A robot's turret turns on a ductile iron neck, and a rubber lip seal keeps the grease in below. Cast iron is too porous and soft for the lip to run on, so please design a running surface for it.

Heights are from the neck's bottom face. The neck is turned to 164.08 mm over the first 20 mm, up to a shoulder 178 mm across, and has a 0.5 mm chamfer at the bottom. The seal is 170 x 190 x 10, with its lip about 7 mm up. It already sits in the base when the neck is lowered through it. A steel carrier bolts against the bottom face, so nothing may stand below that. The neck turns at up to 25 rpm, in grease, with dust outside. We need 400 a year.

The lip needs a hard, smooth 170 mm track that stays tight on the neck. A ring turned from C45 can be induction-hardened and ground, which the big casting can't easily be.

The bore is 164 mm, so the neck's 164.08 gives 0.08 mm of interference. The hoop stress is at most 206,000 × 0.08 / 164 = 100 MPa, which the 3 mm wall carries. Sealant in the joint closes the leak path behind the ring.

It is 19.5 mm long. Pushed against the shoulder, it ends 0.5 mm above the neck's bottom face and can't hold the carrier off. The lower end starts at 167.5 mm and rises to the track at 20 degrees over 3.4 mm, so the lip is spread and not cut as the turret comes down. The lip then runs about 3 mm above that cone. A 0.5 mm chamfer in the upper end of the bore starts the press fit. The ring is oiled against rust, since paint would spoil the track.

The part in CadQuery (millimetres):

```python
"""Seal ring. Its lower end is on z = 0, which is 0.5 above the neck's bottom face, and z points up."""

import math
import cadquery as cq

LEAD_IN = 0.5
SEAL_CONE = 20  # degrees of the lead-in that a lip seal is pushed over, DIN 3760

SWIVEL_UNIT_FLANGE = (222, 22)  # diameter, thickness
SWIVEL_UNIT_OUTPUT = (168, 38)  # diameter and height of the output's face
RING_H = 225
BASE_DECK = 190
SWIVEL_SEAL, SEAL_RING_BORE = (170, 190, 10), 164  # the seal runs on a hardened ring, which is pressed on the turret's neck with sealant
NECK_FOOT = BASE_DECK - SWIVEL_UNIT_FLANGE[1] + SWIVEL_UNIT_OUTPUT[1]
SEAL_RING_L = RING_H + 1 - NECK_FOOT - 0.5

track, start = SWIVEL_SEAL[0], SWIVEL_SEAL[0] - 2.5
cone_height = round((track - start) / 2 / math.tan(math.radians(SEAL_CONE)), 1)

SEAL_RING_SECTION = [
    (SEAL_RING_BORE / 2, 0),
    (start / 2, 0),
    (track / 2, cone_height),
    (track / 2, SEAL_RING_L),
    (SEAL_RING_BORE / 2, SEAL_RING_L),
]

result = (
    cq.Workplane("XZ")
    .polyline(SEAL_RING_SECTION)
    .close()
    .revolve(360, (0, 0), (0, 1))
    .faces(">Z")
    .edges()
    .chamfer(LEAD_IN)
)
```
